When a hoist lowers, its brake hub unscrews along the drive shaft. This part, fixed to the shaft, must stop the hub's turning before it runs up against anything and jams.

The seat on the shaft is a hexagon, 10 mm across flats and 6 mm long, between a 16 mm shoulder and an M8 castle nut. The hub carries a lug: a quarter of a ring, between radii of 8.4 and 11.5 mm. With the brake shut, the lug's end stands 3.5 mm past the shoulder; it comes out 1 mm further for each 45 degrees of opening.

Where the lug stands with the brake shut varies from hoist to hoist, as two threads and worn linings decide it. The fitter must always be able to set an opening between 15 and 75 degrees. The user can drive the lug against the stop with 30 N m. 4,000 a year.

A hexagon offers six places, 60 degrees apart. The permitted opening spans 60 degrees as well, so one place always fits, and the fitter needs no shims or second part.

The body is 16 mm across and turns inside the lug with 0.4 mm to spare. One finger reaches out to 12 mm, past the lug's 11.5. Its working flank lies on a line through the axis, as the lug's end does, so they meet flat and not on an edge.

At 30 N m the lug pushes with 30 / 0.010 = 3 kN. The finger is 7.5 mm wide and 6 thick, and bends to about 110 MPa at its root. The thinner place is the ring at the hexagon's corners, 2.2 mm, and repeated knocks fall on it. So I use 42CrMo4, laser cut, with the hexagon drilled and broached, then hardened and tempered. The thickness equals the seat's length.

The part in CadQuery (millimetres):

```python
"""Stop washer. The hub's lug meets the finger's flank on +x. Of the hexagon's six places, the fitter takes the one that leaves 15 to 75 degrees."""

import math

import cadquery as cq

STOP_D = 16
STOP_T = 6
STOP_FINGER = (12, 7.5)
KEY_AF = 10

finger = (
    cq.Workplane("XY")
    .box(*STOP_FINGER, STOP_T, centered=False)
    .edges("|Z and >X and >Y")
    .fillet(2)
)
key = cq.Workplane("XY").polygon(6, KEY_AF / math.cos(math.pi / 6)).extrude(STOP_T)

washer = cq.Workplane("XY").circle(STOP_D / 2).extrude(STOP_T).union(finger).cut(key)

result = washer
```
